Each end of a monitor arm's upper link hangs on a cross pin. There are two per arm, 60,000 a year.

Take the middle of the pin as datum; everything is symmetrical. The pin goes through a casting bored 8 mm, whose outer faces are at 16.8 mm. Outside that, the link has bronze bushes of 8 mm bore from 17 to 22.5 mm. On the link's outer face, at 22.5 mm, lies a disc spring, 12.5 × 6.2 × 0.7 mm and 1.0 mm high when free. It must be held at 0.75 mm, so that its drag helps to hold the display's height. An M4 × 8 button-head screw at each end, with a head of 7.6 mm and thread lock, keeps the spring on.

The screws must not work loose as the link swings, and the drag must not depend on how hard they are tightened. The link pulls on the pin with 2.5 kN.

If the screws pressed on the springs alone, their torque would set the drag. So they seat hard on the pin's ends, and the pin's length sets the springs: 2 × (22.5 + 0.75) = 46.5 mm.

The disc's bore is 6.2 mm, so the 7.95 mm body cannot reach through it. Each end steps down to 6 mm for the last 1 mm. The body then ends 0.25 mm inside the link's face and the disc sits freely on the step, its inner edge under the screw head.

Each end is tapped M4, 9.5 mm deep. Up to 1.4 mm under the screw's head may lack full thread. If the pin's thread started right at the end face, the head could jam before it seats, and 0.25 mm short already leaves the spring slack. So each mouth is counterbored 4.3 mm wide and 1.5 mm deep, with its edge broken by 0.2 mm; the screw still holds in 6.5 mm of thread. Half the pull, 1,250 N, acts about 3.1 mm outside the casting, which bends the drilled pin with 85 MPa. Plain C45 bar carries that easily. The pin is turned in two chuckings and zinc plated, and 0.4 mm chamfers help it through the bushes.

CAD program (OpenSCAD, mm):

```openscad
// Pivot pin. Carries the upper link. A screw seats tight on each end and presses a disc spring against the link; origin at its middle

$fn = 96;
eps = 0.01;

PAD = 16.8;
END_PLAY = 0.2;
BUSH_L = 4.5;
JOURNAL_D = 7.95;
PIVOT_STEP_D = 6; // the upper pins' ends carry disc springs
PIVOT_STEP_L = 1;
PIVOT_DISC = [6.2, 12.5, 0.7, 0.05]; // series A, free cone 0.3
PIVOT_DISC_H = PIVOT_DISC[2] + PIVOT_DISC[3];
MOUTH_D = 4.3; // clears what may lack full thread under the screw's head
MOUTH_L = 1.5;
MOUTH_EDGE = 0.2;
TAP_DRILL = [[4, 3.3], [5, 4.2], [6, 5], [8, 6.8]];

UPPER_FACE = PAD + END_PLAY + 1;
PIVOT_PIN_L = 2 * (UPPER_FACE + BUSH_L + PIVOT_DISC_H);
PIVOT_PIN_THREAD = 9.5;
JOURNAL_L = PIVOT_PIN_L - 2 * PIVOT_STEP_L;
CHAMFER = 0.4;

module tapped(d, length) {
    translate([0, 0, -length])
        cylinder(h = length + eps, d = d);
    translate([0, 0, -length - d / 2])
        cylinder(h = length + d / 2 + eps, d = lookup(d, TAP_DRILL));
}

module mouth() {
    translate([0, 0, -MOUTH_L])
        cylinder(h = MOUTH_L + eps, d = MOUTH_D);
    translate([0, 0, -MOUTH_EDGE])
        cylinder(h = MOUTH_EDGE + eps, r1 = MOUTH_D / 2, r2 = MOUTH_D / 2 + MOUTH_EDGE + eps);
}

module pin() {
    difference() {
        union() {
            hull() {
                cylinder(h = JOURNAL_L - 2 * CHAMFER, d = JOURNAL_D, center = true);
                cylinder(h = JOURNAL_L, d = JOURNAL_D - 2 * CHAMFER, center = true);
            }
            cylinder(h = PIVOT_PIN_L, d = PIVOT_STEP_D, center = true);
        }
        for (side = [0, 1])
            mirror([0, 0, side])
                translate([0, 0, PIVOT_PIN_L / 2]) {
                    tapped(4, PIVOT_PIN_THREAD);
                    mouth();
                }
    }
}

pin();
```
